A toy quadcopter of 178 g lands on two of these, one on each side of its belly.

Datum: the belly's flat underside, with x to the side and y fore and aft from the craft's centre.

- Belly: at each end a 1.8 mm hole at (35.8, ±35), and a 1.1 mm pilot hole at (37.3, ±28), 6.4 mm deep, for a 1.4 x 8 mm tapping screw.
- A camera hangs 24.3 mm below the belly, and must stay at least 15 mm off the floor.
- The battery door, 26 mm wide, swings down between the two.
- A foot under each of the four rotors ends 19.5 mm below the belly.
- The pair must stand at least 100 mm apart on the floor.
- Survive a fall of 1 m, 1.7 J, on one side, on to a hard floor.
- Slide over carpet without catching.
- One shape should serve left and right, since it is posted as a spare.
- Make 200,000 a year.

A loop that the belly closes has no free end to catch in carpet. It is a flat oval rod, 5.8 x 3.3 mm, of polypropylene, which lets the legs spread in a landing and return.

The fall of 1 m asks for more than that. Even if the rod's whole 174 mm, 2610 mm³, were bent to 30 MPa, at a modulus of 1400 MPa it would store only 30² x 2610 / (8 x 1400) = 210 N mm, or 0.2 J of the 1.7 J. The legs then bend past yield until the feet under the rotors, 24.5 mm above the floor when the craft stands level, take the rest. The camera hangs lower than those feet, but once the craft tilts by 3 degrees they land first. The legs may stay bent, which brings the camera nearer to the floor, and it is not shown that they won't crack: the craft must be dropped from 1 m on to each side, on the first moulded skids, before the part is released. The skids must come through without a crack, and the camera must still stand at least 15 mm off the floor.

The loop is 44 mm high, which leaves the camera 19.7 mm above the floor. It leans outward by about 22 degrees and bows outward on a 150 mm radius. The runners so stand about 115 mm apart, though the holes in the belly are only 72 to 75 mm apart. About 72 mm of each runner lies flat on the floor, with 12 mm corners that ride up over edges.

At the top, two pads 2.2 mm thick lie on the belly. Each has a peg for the plain hole, which stops it turning, and a hole for the screw.

Fore and aft ends are alike, so the same piece turned round fits the other side. The mould opens sideways and parts along the rod's middle, and the pads are drafted both ways to suit. The two screw holes run across that opening, so a slide above the pads carries a core pin for each.

The part in CadQuery (millimetres):

```python
"""Skid, drawn as the right one. Here z runs up from the floor, so the belly's underside lies at z = 44."""

import math
import cadquery as cq

CLEAR_D = 1.6
PEG_D = 1.6
BELLY_Z = 44
SKID_X, SKID_LEAN, SKID_BOW_R, SKID_W, SKID_T = 58, 0.41, 150, 5.8, 3.3
SKID_TOP_Y, SKID_CORNER_Y, SKID_CORNER_R = 35, 55, 12
SKID_PAD_T, SKID_SCREW_Y = 2.2, 28


def tan(degrees):
    return math.tan(math.radians(degrees))


def skid_x(y, z):
    return SKID_X - SKID_LEAN * z - SKID_BOW_R + math.sqrt(SKID_BOW_R**2 - y**2)


def skid_points(y):
    """A point of each skid's two pads; the first two are the right skid's."""
    return [(side * skid_x(y, BELLY_Z), end * y) for side in (1, -1) for end in (-1, 1)]


def skid_path():
    """The loop's middle line, seen from the side."""
    low, top = SKID_T / 2, BELLY_Z - SKID_PAD_T / 2
    points = [(0, -SKID_TOP_Y, top), (0, -SKID_CORNER_Y, low), (0, SKID_CORNER_Y, low), (0, SKID_TOP_Y, top)]
    return cq.Wire.makePolygon([cq.Vector(*p) for p in points]).fillet(SKID_CORNER_R)


path, sections = skid_path(), []
for k in range(41):
    p, way = path.positionAt(k / 40), path.tangentAt(k / 40)
    centre, out = cq.Vector(skid_x(p.y, p.z), p.y, p.z), cq.Vector(1, 0, 0).cross(way)
    turns = [(j + 0.5) * math.pi / 6 for j in range(12)]
    points = [centre + cq.Vector(SKID_W / 2 * math.cos(t), 0, 0) + out * (SKID_T / 2 * math.sin(t)) for t in turns]
    sections.append(cq.Wire.assembleEdges([cq.Edge.makeSpline(points, periodic=True, parameters=list(range(13)))]))
pegs, screws = skid_points(SKID_TOP_Y)[:2], skid_points(SKID_SCREW_Y)[:2]

# drafted to both sides
drop, side = SKID_W * tan(1), SKID_W
slot_w = SKID_W + 0.8
pad = (
    cq.Workplane("YZ")
    .polyline([(0, 0), (-side, -drop), (-side, drop - SKID_PAD_T), (0, -SKID_PAD_T), (side, drop - SKID_PAD_T), (side, -drop)])
    .close()
    .extrude(10, both=True)
    .intersect(
        cq.Workplane("XY")
        .slot2D(math.dist(pegs[0], screws[0]) + slot_w, slot_w)
        .extrude(2 * SKID_PAD_T, both=True)
    )
)

skid = cq.Workplane(obj=cq.Solid.makeLoft(sections))
for peg, screw in zip(pegs, screws):
    middle = ((peg[0] + screw[0]) / 2, (peg[1] + screw[1]) / 2, BELLY_Z)
    along = (screw[0] - peg[0], screw[1] - peg[1], 0)
    skid = skid.union(pad.val().moved(cq.Location(cq.Plane(middle, along, (0, 0, 1)))))
skid = skid.union(
    cq.Workplane("XY", origin=(0, 0, BELLY_Z - 0.2)).pushPoints(pegs).circle(PEG_D / 2).extrude(1.4)
)
skid = skid.cut(
    cq.Workplane("XY", origin=(0, 0, BELLY_Z - SKID_PAD_T - 1))
    .pushPoints(screws)
    .circle(CLEAR_D / 2)
    .extrude(SKID_PAD_T + 2)
)

result = skid
```
